A hand winch for a clothes airer needs a drum for 2 mm wire rope, 20,000 a year. Heights are from the rear frame plate.

It turns on a fixed 7.8 mm steel axle. A steel gear, from 0.2 to 8.7 mm, drives it through a six-armed star opening: 13.3 mm core, arms 3.3 mm wide, 24.3 mm across. A stop lug on the gear's front rises to 12.2 mm, outside 21.27 mm radius. The rope arrives at 18.1 mm height and should wind at 17 mm mean radius over the first two layers. Those must take 800 mm plus two turns that never come off, and there must be room for 1,200 mm in all.

The rope's end carries a 5 mm stop, 6 mm long, which lies in a hole of the gear 16.5 mm from the axis; the rope has to be hooked in without threading. A guard limits the drum to 21.5 mm radius and 27.3 mm height.

Torque reaches 13.8 N·m when somebody forces the crank. Greased, slow.

A spool with a star on its back is one moulding. Glass-filled nylon carries the torque, and two slides form the barrel.

The barrel is 30 mm across and 10.5 mm wide, so five turns lie side by side at 16 mm radius and five more at 18. Less two spare turns, that holds 867 mm. The 42 mm flanges leave room for a third layer, enough for 1,200 mm, and clear the guard by 0.5 mm and the gear's lug by 0.27 mm.

The star fills the gear's whole 8.5 mm thickness with 0.3 mm play. At 13.8 N·m each arm carries 13,800 / (6 x 9.25) = 249 N, about 54 MPa in bending at its root, which has a 1 mm radius.

A 2.5 mm slot runs in from the rear flange's rim as far as the barrel. The rope drops in sideways, and its end stop is trapped behind the flange.

From the front the barrel is cored, with six 1.5 mm ribs between hub and rim to keep the walls even. The 8 mm bore is reamed.

CAD program (CadQuery, mm):

```python
"""Drum."""

from math import asin, cos, degrees, hypot, radians, sin, tan
import cadquery as cq

DRAFT, EDGE, POCKET_R = 1, 0.5, 1
LINE_OFF = 20
PLATE_T = 1.9
PILLAR_L = 29
END_PLAY = 0.2
BUSH_T = 3
PINION_W = 5.5
KEY_D = 24
KEY_W = 3
KEY_SEAT = 27
DRUM_BORE, DRUM_HUB = 8, 13
DRUM_WALL, DRUM_RIBS, RIB = 2.5, 6, 1.5
BARREL_D, BARREL_W, DRUM_FLANGE = 30, 10.5, 42  # two layers of five turns, and room for a third
ANCHOR_R = 16.5
ANCHOR_SLOT = 2.5
GUARD_T = 1.5
BARREL_Z = LINE_OFF - PLATE_T - BARREL_W / 2
DRUM_END = PILLAR_L - GUARD_T - 2 * END_PLAY
PINION_Z = PLATE_T + BUSH_T + END_PLAY
GEAR_FACE = PINION_Z + PINION_W - PLATE_T
PITCH = 360 / DRUM_RIBS


def lean(depth, angle=DRAFT):
    """How far a drafted wall leans over its depth."""
    return depth * tan(radians(angle))


def polar(radius, angle, centre=(0, 0)):
    """The point at a radius and an angle in degrees about a centre."""
    return centre[0] + radius * cos(radians(angle)), centre[1] + radius * sin(radians(angle))


def outline(arcs, z, inset=0):
    """A closed wire of (centre, radius, start angle, end angle) arcs, joined by lines and moved inwards."""
    wire, last = cq.Workplane("XY", origin=(0, 0, z)), None
    for centre, radius, start, end in arcs:
        radius += -inset if end > start else inset
        first = polar(radius, start, centre)
        if last is None:
            wire = wire.moveTo(*first)
        elif hypot(first[0] - last[0], first[1] - last[1]) > 1e-6:
            wire = wire.lineTo(*first)
        last = polar(radius, end, centre)
        wire = wire.threePointArc(polar(radius, (start + end) / 2, centre), last)
    return wire.close().val()


def drafted(arcs, mouth, floor, angle):
    """A solid that narrows from its mouth to its floor."""
    inset = lean(abs(mouth - floor), angle)
    return cq.Workplane(obj=cq.Solid.makeLoft([outline(arcs, mouth), outline(arcs, floor, inset)], True))


def drum_key():
    """The six-armed star by which the gear turns the drum."""
    root = DRUM_HUB / 2 + POCKET_R
    a = degrees(asin((KEY_W / 2 + POCKET_R) / root))
    arcs = []
    for arm in range(DRUM_RIBS):
        t = arm * PITCH
        arcs += [
            (polar(root, t - a), POCKET_R, t - a + 180, t + 90),
            (polar((KEY_D - KEY_W) / 2, t), KEY_W / 2, t - 90, t + 90),
            (polar(root, t + a), POCKET_R, t + 270, t + a + 180),
            ((0, 0), DRUM_HUB / 2, t + a, t + PITCH - a),
        ]
    return arcs


def drum_pocket():
    """The rounded pocket between two ribs."""
    outer, inner = BARREL_D / 2 - DRUM_WALL, DRUM_HUB / 2
    side = RIB / 2 + POCKET_R
    a = degrees(asin(side / (outer - POCKET_R)))
    b = degrees(asin(side / (inner + POCKET_R)))
    return [
        (polar(outer - POCKET_R, a), POCKET_R, -90, a),
        ((0, 0), outer, a, PITCH - a),
        (polar(outer - POCKET_R, PITCH - a), POCKET_R, PITCH - a, PITCH + 90),
        (polar(inner + POCKET_R, PITCH - b), POCKET_R, PITCH + 90, PITCH - b + 180),
        ((0, 0), inner, PITCH - b, b),
        (polar(inner + POCKET_R, b), POCKET_R, b + 180, 270),
    ]


def drum_groove(reach):
    """The room for the line between the drum's cheeks, which open by the draft."""
    barrel, cheek = BARREL_D / 2, BARREL_Z + BARREL_W
    return (
        cq.Workplane("XZ")
        .polyline([(barrel, BARREL_Z), (barrel + reach, BARREL_Z - lean(reach)),
                   (barrel + reach, cheek + lean(reach)), (barrel, cheek)])
        .close()
        .revolve(360, (0, 0), (0, 1))
    )


# Flanged spool, with the gear's key on its back and a slot into which the line's end is hooked
back, front = BARREL_Z - DRUM_WALL, BARREL_Z + BARREL_W + DRUM_WALL
drum = (
    cq.Workplane("XZ")
    .polyline([
        (0, GEAR_FACE), (KEY_SEAT / 2, GEAR_FACE), (KEY_SEAT / 2, back),
        (DRUM_FLANGE / 2, back), (DRUM_FLANGE / 2, front),
        ((DRUM_HUB - 1) / 2, front), ((DRUM_HUB - 1) / 2, DRUM_END), (0, DRUM_END),
    ])
    .close()
    .revolve(360, (0, 0), (0, 1))
    .cut(drum_groove(BARREL_W))
    .union(drafted(drum_key(), GEAR_FACE, END_PLAY, DRAFT / 2))
)

# Mould cores that narrow from their mouth, with rounded floors
core = drafted(drum_pocket(), front, GEAR_FACE + DRUM_WALL, DRAFT).faces("<Z").edges().fillet(EDGE)
for i in range(DRUM_RIBS):
    drum = drum.cut(core.rotate((0, 0, 0), (0, 0, 1), i * PITCH))

bore = cq.Workplane("XY").circle(DRUM_BORE / 2).extrude(DRUM_END + 1)
anchor = (
    cq.Workplane("XY")
    .center(0, DRUM_FLANGE / 2)
    .slot2D(DRUM_FLANGE - 2 * ANCHOR_R + ANCHOR_SLOT, ANCHOR_SLOT, 90)
    .extrude(BARREL_Z)
)

result = drum.cut(bore).cut(anchor)
```
